The base of an air-driven swing actuator closes the pressure chamber from below, feeds it and stops the rotor. Datum: centre of the underside; the shaft axis runs 43 mm above it.
- Shell: its foot stands at 21.5 mm height, 33 mm wide, with 13.6 mm lugs to ±62 mm, tapped M6 at ±56 mm. Rebates at ±26 mm, 31.4 ±0.02 mm across, must be kept from spreading. A 42 mm spigot on the shaft axis stands out of its back, from 16.5 to 22 mm behind centre, and a parting bead stands 0.3 mm out from the lugs' ends; both need room.
- Chamber mouth: 88 x 25.5 mm, 8 bar.
- Seal: ring 1.4 wide, 1.8 thick, 0.55 mm outside the mouth; a 7 mm wide bar across the middle rises to the hub at 28.3 mm.
- A G1/8 port each side of the bar.
- Machine face 18 mm behind centre; two M8 screws 80 mm apart, 9 mm up.
- Two jaws, 25 to 35 mm in front, stop 22° either side of straight down: 530 N at 28.5 mm radius, 1.1 kN blows. Cushions: 10 mm square, 3.5 thick, dovetailed.
- 20,000 a year; light.

The base joins a pressure floor, a mounting bar and a stop, so I make it as one zinc die casting, lacquered, and machine only ports, screw holes and rails.

Solid it would be heavy. Pockets from below leave 2.4 mm walls and a 3.5 mm deck, with ribs and bosses where screws and ports need metal.

The seal's groove is 1.3 mm deep, so the 1.8 mm ring is squeezed by 0.5 mm. Two fences, 4.5 mm high, back the rubber bar against the air.

Four rails stand 2 mm above the floor and are milled to 31.4 ±0.02 mm. With the shell's tolerance the play is 0.04 mm at most, so the walls meet them early.

The fixed stop reaches 33.5 mm forward, clear of the disc that carries the jaws. Its root has a 4 mm radius, and two ribs carry the blow back through the base. A dovetail on each flank takes a cushion.

The M8 heads sink into 15 mm counterbores, 8.5 mm deep.

CAD program (FreeCAD, mm):

```python
"""Base."""

import math

import FreeCAD as App
import Part
from FreeCAD import Vector

AXIS_H = 43
DRAFT = 1
EDGE = 0.5  # round on the castings' edges
ROOM_R, ROOM_HALF, ROOM_ROUND = 43.5, 12.5, 11.5
FINE_DRAFT = 0.6  # on faces that seal or fit as they leave the tool
FLARE = 1.5  # the shell's walls spread toward its foot
BASE_L, BASE_W, BASE_H = 130, 36, 23.5
BASE_END, BASE_END_R = 14.5, 21  # flat and corner radius of each end
MOUNT_X, MOUNT_Z, MOUNT_D, MOUNT_BORE, MOUNT_SINK = 40, 9, 8.5, 15, 8.5  # for ISO 4762 M8
BASE_WALL, BASE_RIB, DECK, CORE_DRAFT = 2.4, 2.2, 18, 1.5  # cored underside
SEAT, SEAT_PLAY = 21.5, 0.2  # the shell stands on this floor
PORT_X = 20
PORT_D = 9.728
PORT_THREAD = 9
PORT_BOSS, PORT_FACE, PORT_SINK, PORT_CORE, PORT_DRILLED, PASSAGE_D = 16.5, 15, 0.3, 8.8, 17, 4
WELL_X, WELL_L, WELL_W, WELL_FLOOR = 38.8, 7, 14, 15.5  # cores the metal over each mounting hole
SCREW_X = 56
SCREW_CLEAR = 6.6
SCREW_BOSS, SCREW_SEAT = 12, 14
STOP_IN, STOP_OUT, STOP_END, STOP_ANGLE = 21.5, 35, 33.5, 22  # fixed stop
STOP_CORE, STOP_ROOT, STOP_RIB_X = 5, 4, 7.5  # its core, its root radius, and the two ribs that carry its flanks through the base
RAIL_X, RAIL_L, RAIL_Y, RAIL_LEAD = 26, 25, 15.7, 0.6  # four milled rails hold the shell's walls against the air
GASKET_IN = 0.55
GASKET_OUT = 1.95
GROOVE_DEEP = 1.3
GROOVE_PLAY = 0.45
GROOVE_ROUND = 1.1
SADDLE_W = 7
FENCE_TOP = 26
PAD_R, PAD_W, PAD_T, PAD_L = 28.5, 10, 3.5, 10
PAD_NECK = 6
PAD_FOOT = 8
PAD_FOOT_T = 2.5
FOOT = AXIS_H - SEAT
RIDGE_R = 48.7
RIDGE_HALF = 7.3
SEAM_H = 0.3
SEAM_HALF = 0.6
DOME_R, DOME_HALF, DOME_ROUND = 50.6, 17.2, 20
SIDE_R, SIDE_HALF = 41.8, 16.5
LUG_X = 62
LUG_HALF = 6.8
SPIGOT_D = 42

ORIGIN = Vector(0, 0, 0)
X, Y, Z = Vector(1, 0, 0), Vector(0, 1, 0), Vector(0, 0, 1)


def tan(angle):
    return math.tan(math.radians(angle))


def both(shape):
    """The solid and its mirror image across the YZ plane."""
    # mirror() ignores a shape's own placement, but keeps those inside a compound
    return [shape, Part.Compound([shape]).mirror(ORIGIN, X).Solids[0]]


def edges_at(shape, z):
    """The edges that lie flat at a height."""
    return [e for e in shape.Edges if abs(e.BoundBox.ZMin - z) < 0.1 and abs(e.BoundBox.ZMax - z) < 0.1]


def polygon(points):
    return Part.Face(Part.makePolygon(points + points[:1]))


def disc(radius, x=0):
    return Part.Face(Part.Wire(Part.makeCircle(radius, Vector(x, 0, 0), Z)))


def plate(length, width, x=0, y=0):
    return Part.makePlane(length, width, Vector(x - length / 2, y - width / 2, 0))


def arc(x, y, radius, start, end):
    return Part.makeCircle(radius, Vector(x, y, 0), Z, start, end)


def joined(arcs):
    """The face whose outline runs from arc to arc in straight lines."""
    edges = []
    for this, following in zip(arcs, arcs[1:] + arcs[:1]):
        line = Part.makeLine(this.valueAt(this.LastParameter), following.valueAt(following.FirstParameter))
        edges += [this, line]
    return Part.Face(Part.Wire(edges))


def rounded(length, width, radius):
    x, y = length / 2 - radius, width / 2 - radius
    return joined([
        arc(x, y, radius, 0, 90),
        arc(-x, y, radius, 90, 180),
        arc(-x, -y, radius, 180, 270),
        arc(x, -y, radius, 270, 360),
    ])


def round_corners(face, radius):
    """Rounds the outward corners of a face and leaves the inward ones sharp."""
    return face.makeOffset2D(-radius, join=2).makeOffset2D(radius).Faces[0]


def tapered(face, height, angle):
    """A prism on a face in the XY plane that narrows by the draft angle; inward corners open into cones."""
    lift = Vector(0, 0, height)
    end = face.makeOffset2D(-abs(height) * tan(angle)).translated(lift)
    walls = []
    for edge in end.Edges:
        first, last = edge.ParameterRange
        a, b = edge.valueAt(first), edge.valueAt(last)
        foot_a, foot_b = [face.OuterWire.distToShape(Part.Vertex(p - lift))[1][0][0] for p in (a, b)]
        curve = edge.Curve
        if isinstance(curve, Part.Circle):
            walls.append(Part.makeLine(foot_a, a).revolve(curve.Center, curve.Axis, math.degrees(last - first)))
        else:
            walls.append(polygon([foot_a, foot_b, b, a]))
    skin = Part.Compound([face] + end.Faces + walls)
    skin.sewShape()
    return Part.Solid(skin.Shells[0])


def tapped(thread, length, core, depth):
    """A blind tapped hole up from z = 0, ending in the drill's 140 degree point."""
    points = [(0, 0), (thread / 2, 0), (thread / 2, length), (core / 2, length), (core / 2, depth), (0, depth + core / 2 * tan(20))]
    return polygon([Vector(x, 0, z) for x, z in points]).revolve(ORIGIN, Z, 360)


def mouth(grow):
    """The chamber's opening at the shell's foot."""
    length, width = ROOM_R + FOOT * tan(FLARE), ROOM_HALF + FOOT * tan(FINE_DRAFT)
    return rounded(2 * (length + grow), 2 * (width + grow), ROOM_ROUND + grow)


def base_outline():
    reach = math.sqrt(BASE_END_R**2 - (BASE_END_R - (BASE_W - BASE_END) / 2) ** 2)
    flat_end = BASE_L / 2 - reach
    y = BASE_END_R - BASE_W / 2
    turn = math.degrees(math.asin(reach / BASE_END_R))
    return joined([
        arc(flat_end, y, BASE_END_R, 270, 270 + turn),
        arc(flat_end, -y, BASE_END_R, 90 - turn, 90),
        arc(-flat_end, -y, BASE_END_R, 90, 90 + turn),
        arc(-flat_end, y, BASE_END_R, 270 - turn, 270),
    ])


def cushion():
    """A cushion's face lies on the x axis; its dovetail points to +y."""
    right = [(PAD_W / 2, 0), (PAD_W / 2, PAD_T), (PAD_NECK / 2, PAD_T), (PAD_FOOT / 2, PAD_T + PAD_FOOT_T)]
    points = right + [(-x, y) for x, y in reversed(right)]
    pad = polygon([Vector(x, y, 0) for x, y in points]).extrude(Vector(0, 0, PAD_L))
    corners = [e for e in pad.Edges if e.BoundBox.ZLength > 1 and abs(e.CenterOfMass.y - PAD_T) > 1]
    return pad.makeFillet(0.5, corners)


def fixed_stop():
    """The block under the shaft that the jaws strike, with a dovetail for each cushion."""
    length = STOP_END - BASE_W / 2
    grow = length * tan(DRAFT)  # the root is larger than the free end
    apex = (PAD_T - grow) / math.sin(math.radians(STOP_ANGLE))
    reach = AXIS_H * tan(STOP_ANGLE)
    sector = polygon([Vector(0, -apex, 0), Vector(-reach, -apex - AXIS_H, 0), Vector(reach, -apex - AXIS_H, 0)])
    outline = disc(STOP_OUT + grow).cut(disc(STOP_IN - grow)).common(sector).Faces[0]
    # the base's front wall
    wall = Part.makeBox(2 * STOP_OUT, STOP_OUT, BASE_WALL, Vector(-STOP_OUT, -PAD_R - STOP_OUT / 2, -BASE_WALL))
    stop = tapered(round_corners(outline, 1 + grow), length, DRAFT).fuse(wall).removeSplitter()
    root = [e for e in edges_at(stop, 0) if e.BoundBox.XMin > -PAD_R and e.BoundBox.XMax < PAD_R]
    stop = stop.makeFillet(STOP_ROOT, root)
    stop = stop.rotated(ORIGIN, X, 90).translated(Vector(0, -BASE_W / 2, AXIS_H))
    # only what stands before the wall and below its rounded top edge
    top = BASE_H - EDGE
    stop = stop.common(Part.makeBox(2 * STOP_OUT, STOP_END, 2 * top, Vector(-STOP_OUT, -BASE_W / 2 - STOP_END, -top)))
    core = Part.makeCone(
        STOP_CORE / 2, STOP_CORE / 2 - length * tan(CORE_DRAFT), length, Vector(0, -STOP_END, AXIS_H - PAD_R - 1), Y
    )
    angle = math.radians(270 - STOP_ANGLE)
    pad = cushion().rotated(ORIGIN, X, 90).rotated(ORIGIN, Vector(0, -1, 0), 270 - STOP_ANGLE)
    pad = pad.translated(Vector(PAD_R * math.cos(angle), PAD_L - STOP_END, AXIS_H + PAD_R * math.sin(angle)))
    return stop.cut([core] + both(pad))


spread = FOOT * tan(FLARE) + SEAT_PLAY
top_half = BASE_L / 2 - BASE_H * tan(DRAFT)
drafted = polygon([
    Vector(-BASE_L / 2, -BASE_W, 0),
    Vector(BASE_L / 2, -BASE_W, 0),
    Vector(top_half, -BASE_W, BASE_H),
    Vector(-top_half, -BASE_W, BASE_H),
]).extrude(Vector(0, 2 * BASE_W, 0))
base = base_outline().extrude(Vector(0, 0, BASE_H)).common(drafted)
base = base.makeFillet(EDGE, edges_at(base, BASE_H))

# the recess that takes the shell's foot, and the seal's groove
rise = Vector(0, 0, BASE_H - SEAT)
recess = Part.makeBox(2 * RIDGE_R, 2 * SIDE_HALF, BASE_H - SEAT, Vector(-RIDGE_R, -SIDE_HALF, SEAT))
dome_round = DOME_ROUND + SEAT_PLAY
dome_x = DOME_R + spread - dome_round
dome = joined([arc(dome_x, 0, dome_round, -90, 90), arc(-dome_x, 0, dome_round, 90, 270)]).extrude(rise)
for side in (-1, 1):
    recess = recess.common(dome.translated(Vector(0, side * (DOME_ROUND - DOME_HALF), SEAT)))
for half_length, half_width, radius in (
    (RIDGE_R + spread, RIDGE_HALF + 2 * SEAT_PLAY, EDGE),
    (SIDE_R + spread, SIDE_HALF + SEAT_PLAY, EDGE),
    (LUG_X + SEAT_PLAY, LUG_HALF + SEAT_PLAY, EDGE),
    (LUG_X + SEAM_H + 2 * SEAT_PLAY, SEAM_HALF + 2 * SEAT_PLAY, 0.3),
):
    step = rounded(2 * half_length, 2 * half_width, radius).extrude(rise)
    recess = recess.fuse(step.translated(Vector(0, 0, SEAT)))
base = base.cut(recess.removeSplitter())

rail_back = SIDE_HALF + EDGE
rail = polygon([
    Vector(RAIL_X - RAIL_L / 2, y, z)
    for y, z in (
        (RAIL_Y, SEAT),
        (rail_back, SEAT),
        (rail_back, BASE_H),
        (RAIL_Y + RAIL_LEAD, BASE_H),
        (RAIL_Y, BASE_H - RAIL_LEAD),
    )
]).extrude(Vector(RAIL_L, 0, 0))
base = base.fuse(both(rail) + both(rail.mirror(ORIGIN, Y))).removeSplitter()

groove = tapered(mouth(GASKET_OUT + GROOVE_PLAY), -GROOVE_DEEP, FINE_DRAFT)
groove = groove.makeFillet(GROOVE_ROUND, edges_at(groove, -GROOVE_DEEP))
island = tapered(mouth(GASKET_IN - GROOVE_PLAY), -GROOVE_DEEP, -FINE_DRAFT)
saddle_top = (SADDLE_W + GROOVE_PLAY) / 2
saddle_floor = saddle_top - GROOVE_DEEP * tan(FINE_DRAFT)
saddle = polygon([
    Vector(-saddle_top, -ROOM_HALF - 1, 0),
    Vector(saddle_top, -ROOM_HALF - 1, 0),
    Vector(saddle_floor, -ROOM_HALF - 1, -GROOVE_DEEP),
    Vector(-saddle_floor, -ROOM_HALF - 1, -GROOVE_DEEP),
]).extrude(Vector(0, 2 * (ROOM_HALF + 1), 0))
base = base.cut(groove.cut(island).fuse(saddle).removeSplitter().translated(Vector(0, 0, SEAT)))

# two fences back the saddle against the air
fence = tapered(rounded(BASE_RIB, 2 * ROOM_HALF - 0.5, 0.5), FENCE_TOP - SEAT, CORE_DRAFT)
fence = fence.translated(Vector((SADDLE_W + GROOVE_PLAY + BASE_RIB) / 2, 0, SEAT))
base = base.fuse(both(fence))

well = tapered(rounded(WELL_L, WELL_W, 3), WELL_FLOOR - SEAT, 2 * CORE_DRAFT)
well = well.makeFillet(1, edges_at(well, WELL_FLOOR - SEAT))
base = base.cut(both(well.translated(Vector(WELL_X, 0, SEAT))))

spigot = Part.makeCylinder(SPIGOT_D / 2 + SEAT_PLAY, BASE_WALL, Vector(0, SIDE_HALF, AXIS_H), Y)
base = base.cut(spigot)

# pockets in the underside, between ribs and bosses
ribs = [plate(2 * MOUNT_X, BASE_RIB)]
for side in (-1, 1):
    ribs += [
        plate(MOUNT_D + 2 * BASE_RIB, BASE_W, side * MOUNT_X),
        plate(MOUNT_BORE + 2 * BASE_RIB, 2 * (MOUNT_SINK + BASE_WALL), side * MOUNT_X, -BASE_W / 2),
        disc(PORT_BOSS / 2, side * PORT_X),
        plate(BASE_RIB, BASE_W, side * STOP_RIB_X),
    ]
openings = base_outline().makeOffset2D(-BASE_WALL)
for rib in ribs:
    openings = openings.cut(rib)
pockets = []
for opening in openings.Faces:
    pocket = tapered(round_corners(opening, 1.4), DECK, CORE_DRAFT)
    pockets.append(pocket.makeFillet(0.8, edges_at(pocket, DECK)))
base = base.cut(pockets)

# a boss under each housing screw's head, tied to the end wall and the mounting rib
boss_top = DECK + 0.5
boss_h = boss_top - SCREW_SEAT
lean = boss_h * tan(2 * CORE_DRAFT)


def boss_bar(start, end, width):
    """A bar along x that narrows downward like the boss."""
    return polygon([
        Vector(start, -width / 2, boss_top),
        Vector(start, width / 2, boss_top),
        Vector(start, width / 2 - lean, SCREW_SEAT),
        Vector(start, lean - width / 2, SCREW_SEAT),
    ]).extrude(Vector(end - start, 0, 0))


boss = Part.makeCone(SCREW_BOSS / 2 - lean, SCREW_BOSS / 2, boss_h, Vector(SCREW_X, 0, SCREW_SEAT), Z, 180)
boss = boss.rotated(Vector(SCREW_X, 0, 0), Z, 90)
arm = boss_bar(SCREW_X, BASE_L / 2 - 1, SCREW_BOSS)
tie = boss_bar(MOUNT_X + MOUNT_D / 2 + 1, SCREW_X, BASE_RIB + 1)
boss = boss.fuse(arm).fuse(tie).removeSplitter()
base = base.fuse(both(boss))

base = base.fuse(fixed_stop())

mount = Vector(MOUNT_X, -BASE_W / 2, MOUNT_Z)
base = base.cut(both(Part.makeCylinder(MOUNT_D / 2, BASE_W + 1, mount, Y)))
base = base.cut(both(Part.makeCylinder(MOUNT_BORE / 2, MOUNT_SINK, mount, Y)))

port = tapped(PORT_D, PORT_THREAD, PORT_CORE, PORT_DRILLED).fuse(Part.makeCylinder(PORT_FACE / 2, PORT_SINK))
base = base.cut(both(port.translated(Vector(PORT_X, 0, 0))))

base = base.cut(both(Part.makeCylinder(PASSAGE_D / 2, FENCE_TOP, Vector(PORT_X, 0, 0))))
base = base.cut(both(Part.makeCylinder(SCREW_CLEAR / 2, FENCE_TOP, Vector(SCREW_X, 0, 0))))

result = base.removeSplitter()
Part.show(result)
```
